Both ends of a robot's hollow inner arm are open and need closing against dust and fingers. The arm's end face is 172 mm wide at mid-height, 160 mm at top and bottom, and 93 mm high. Its flanks are upright from 31 to 62 mm above the underside and slope inward beyond. Its four corners are rounded by 2 mm. M4 threads, 11 mm deep, lie at 73 mm either side of the middle, 7 and 86 mm above the underside.

The part carries no load beyond a knock from a hand or a box. It may stand out by up to 25 mm before it nears other parts of the robot. It is in plain view, so it should continue the arm's outline and look finished without paint. Service staff take it off to see inside. One shape must fit both ends: 800 a year.

A visible shell with no load, needed 800 times a year in one shape, suits injection moulding in white ABS.

The outline repeats the arm's faceted section, so the joint shows no step. From there the sides draw in by 2°, which also frees the part from the mould. The face is crowned, 7 mm high at the sides and 12 mm in the middle; a flat face of this width would show every sink and warp.

The wall is 2.5 mm throughout. At each corner a notch leaves a 2.5 mm ear for the screw, so the heads sit low and can be reached straight on. An M4 x 12 screw then goes 9.5 mm into the 11 mm thread. The inside corners are rounded by 1.25 mm, half the wall, to ease the flow and keep the ears from cracking. The part is symmetrical, so it fits either end.

The part in CadQuery (millimetres):

```python
"""Arm end cap: x runs across from the arm's middle, y up from its underside, z outward from its end face."""

import math
import cadquery as cq


def tan(angle):
    return math.tan(math.radians(angle))


CLEAR = {3: 3.4, 4: 4.5, 5: 5.5, 6: 6.6, 8: 9, 10: 11, 12: 14}
ARM_H = 93
ARM_SECTION = [(80, 0), (86, 31), (86, 62), (80, ARM_H), (-80, ARM_H), (-86, 62), (-86, 31), (-80, 0)]
ARM_CORNER_R = 2
ARM_END_SCREWS = [(y, z) for z in (7, 86) for y in (-73, 73)]
CAP_WALL = 2.5
CAP_NOTCH = 5.5
ARM_CAP_RISE = (7, 12)


def inset(points, wall):
    """A convex outline moved inward by wall."""
    out = []
    for k, point in enumerate(points):
        here = cq.Vector(*point)
        back = (cq.Vector(*points[k - 1]) - here).normalized()
        on = (cq.Vector(*points[(k + 1) % len(points)]) - here).normalized()
        moved = here + (back + on).normalized() * (wall / math.sin(back.getAngle(on) / 2))
        out.append((moved.x, moved.y))
    return out


def outline(section, wall):
    """The arm's section moved inward by wall, with its top and bottom corners rounded."""
    points = inset(section, wall)
    return (
        cq.Sketch()
        .polygon([*points, points[0]])
        .vertices("<Y or >Y")
        .fillet(max(ARM_CORNER_R - wall, 0.5))
    )


def notch(grow):
    """A notch's rounded square, moved outward by grow."""
    return cq.Sketch().rect(40 + 2 * grow, 40 + 2 * grow).vertices().fillet(4 + grow)


def tapered(bottom, top, z0, z1):
    """A drafted body between two outlines."""
    return (
        cq.Workplane("XY")
        .placeSketch(bottom.moved(cq.Location((0, 0, z0))), top.moved(cq.Location((0, 0, z1))))
        .loft(ruled=True)
    )


def cornerness(edge):
    """How far out toward the cap's corners an edge lies."""
    center = edge.Center()
    return abs(center.x) + abs(center.y - ARM_H / 2)


def end_cap_body(section, screws, rise, wall):
    """An end cap's crowned body with notched corners, or with its wall the room behind it."""
    edge, middle = rise
    half, height = max(p[0] for p in section), max(p[1] for p in section)
    radius = (half**2 + (middle - edge) ** 2) / (2 * (middle - edge))
    top = middle + 1

    crown = (
        cq.Workplane("XZ", origin=(0, height / 2, middle - radius))
        .circle(radius - wall)
        .extrude(height, both=True)
    )
    body = tapered(outline(section, wall), outline(section, wall + top * tan(2)), 0, top).intersect(crown)

    floor = -1 if wall else CAP_WALL
    cutter = tapered(notch(wall), notch(wall + (top - floor) * tan(2)), floor, top)
    for y, z in screws:
        ways = math.copysign(1, y), math.copysign(1, z - height / 2)
        body = body.cut(
            cutter.translate((y + ways[0] * (20 - CAP_NOTCH), z + ways[1] * (20 - CAP_NOTCH), 0))
        )

    if wall:
        # the crown's rim, and the upright edges where the notches meet the sides
        return body.edges().filter(
            lambda e: e.Center().z > 4 or (e.Center().z > 1 and cornerness(e) > 106)
        ).fillet(wall / 2)
    # where the notches' walls rise from the ears
    return body.edges().filter(
        lambda e: abs(e.Center().z - CAP_WALL) < 1e-3 and cornerness(e) < 115
    ).fillet(CAP_WALL / 2)


section = ARM_SECTION
screws = ARM_END_SCREWS
rise = ARM_CAP_RISE

holes = cq.Workplane("XY").pushPoints(screws).circle(CLEAR[4] / 2).extrude(CAP_WALL)

result = (
    end_cap_body(section, screws, rise, 0)
    .cut(end_cap_body(section, screws, rise, CAP_WALL))
    .cut(holes)
)
```
